A servo motor's rotor core consists of four packs of 0.5 mm sheets. This is the last sheet of each pack: it must hold to its own pack but not to the next one.

- The sheet before it has four pegs, 3 across and 0.3 high, on a circle of 72, at 45° and every 90° on, each in line with a gap between magnets. Their distance from the centre varies by 0.07 between punched sheets.
- Shaft: 45.07, shrunk in, with one straight key 10 wide that stands 3 out of it.
- Each pack carries one row of eight magnets, inside diameter 81.5, each 38° wide, which must be located round the rim.
- The magnets of each pack stand 3.75° further round than those of the pack before. One sheet shape serves all four.
- Flux runs through the sheet from pole to pole. Low inertia is welcome.
- 24,000 a year.

Through slots take the pegs in place of pits and new pegs. The pegs are 0.3 high in a 0.5 sheet, so nothing reaches the next pack, and the packs come apart by themselves.

Round holes would have no room for the scatter in distance. The slots therefore run radially, 3.6 long, which gives each peg 0.3 either way. They are 2.96 wide, so their flanks pinch the pegs by 0.04 and hold the sheet until it is shrunk on the shaft.

Four keyways lie near the quarter turns, each offset by its pack's share of the stagger. Whichever one sits on the key sets the pack's angle. Eight ribs, 4.8 wide and 1.2 high, fit the 7° gaps between magnets. Eight 7 mm holes lighten the sheet under the poles' middles, where the flux parts to both sides. It is stamped from M400-50A.

CAD program (CadQuery, mm):

```python
"""Rotor end lamination. It ends a pack: radial slots take the last pegs, which centre it and have room along their distance."""

import cadquery as cq

CORE_SEAT_D = 45
SHEET = 0.5
ROTOR_CORE_D, ROTOR_HOLE_D, ROTOR_HOLE_CIRCLE = 81.4, 7, 62
CORE_KEYWAY_W, CORE_KEYWAY_H, POLE_RIB_W, POLE_RIB_H = 10.05, 3.3, 4.8, 1.2
INTERLOCKS = 4
INTERLOCK_CIRCLE = 72
INTERLOCK_D = 3
END_SLOT_L, END_SLOT_W = 3.6, INTERLOCK_D - 0.04  # the end sheet's slots pinch the pegs between their flanks
POLES = 8
MAGNET_ROWS = 4
STAGGER = 3.75
POLE_PITCH = 360 / POLES
ROW_TURNS = [(row - (MAGNET_ROWS - 1) / 2) * STAGGER for row in range(MAGNET_ROWS)]
CORE_KEYWAYS = [2 * row * POLE_PITCH - turn for row, turn in enumerate(ROW_TURNS)]


def rounded_bar(length, width, radius, distance, angle):
    return (
        cq.Workplane("XY")
        .rect(length, width)
        .extrude(SHEET)
        .edges("|Z")
        .fillet(radius)
        .translate((distance, 0, 0))
        .rotate((0, 0, 0), (0, 0, 1), angle)
    )


def rotor_core():
    """Ribs on the rim locate the magnets. Each of the four packs sits on the key by another keyway, which staggers it."""
    core = cq.Workplane("XY").circle(ROTOR_CORE_D / 2).circle(CORE_SEAT_D / 2).extrude(SHEET)
    for pole in range(POLES):
        core = core.union(rounded_bar(2 * POLE_RIB_H, POLE_RIB_W, 0.3, ROTOR_CORE_D / 2, pole * POLE_PITCH))
    for angle in CORE_KEYWAYS:
        core = core.cut(rounded_bar(2 * CORE_KEYWAY_H, CORE_KEYWAY_W, 0.5, CORE_SEAT_D / 2, angle))
    holes = (
        cq.Workplane("XY")
        .polarArray(ROTOR_HOLE_CIRCLE / 2, POLE_PITCH / 2, 360, POLES)
        .circle(ROTOR_HOLE_D / 2)
        .extrude(SHEET)
    )
    return core.cut(holes)


end_slots = (
    cq.Workplane("XY")
    .polarArray(INTERLOCK_CIRCLE / 2, POLE_PITCH, 360, INTERLOCKS)
    .slot2D(END_SLOT_L, END_SLOT_W)
    .extrude(SHEET)
)

result = rotor_core().cut(end_slots)
```
